A 9 kg drone stands on two carbon skid tubes, 22 mm across, and needs a foot on each tube end: 240 a year. The tube's axis must lie 18 mm above the ground.

A rough landing can put 140 N on a single foot. It lands on tarmac and gravel in full sun, between 0 and 40 °C. The foot should stay on in flight, yet be replaceable by hand when worn.

EPDM suits sun and weather, and at 240 a year a simple rubber mould is worth having.

The outside is 36 mm in diameter, which sets the tube's axis at the required 18 mm. The foot is 48 mm long. Its bore is 21.4 mm, so it stretches by 0.6 mm, nearly 3%, over the tube and grips without glue. The tube enters 36 mm deep, and a chamfer at the mouth starts it.

Round the tube the rubber is 7.3 mm thick, which cushions the landing and leaves something to wear. The closed end is a half ball with 12 mm of rubber on the tube's axis. At least 5 mm covers the tube's sharp edge, against cutting through when the drone comes down nose first. The open end narrows to 27 mm.

The part in build123d (millimetres):

```python
"""Foot."""

from build123d import *

SKID_L = 724
FOOT_D, FOOT_L, FOOT_Y, FOOT_MOUTH = 36, 48, 350, 27
FOOT_BORE = 21.4  # it stretches over the skid
FOOT_FLOOR = SKID_L / 2 - FOOT_Y

r, half, bore = FOOT_D / 2, FOOT_L / 2, FOOT_BORE / 2
with BuildPart() as foot:
    with BuildSketch(Plane.XZ):
        with BuildLine():
            RadiusArc((0, half), (r, half - r), r)
            Line((r, half - r), (r, r - half))
            TangentArc((r, r - half), (FOOT_MOUTH / 2, -half), tangent=(0, -1))
            Polyline((FOOT_MOUTH / 2, -half), (bore + 1, -half), (bore, 1 - half), (bore, FOOT_FLOOR), (0, FOOT_FLOOR), (0, half))
        make_face()
    revolve(axis=Axis.Z)

result = foot.part
```
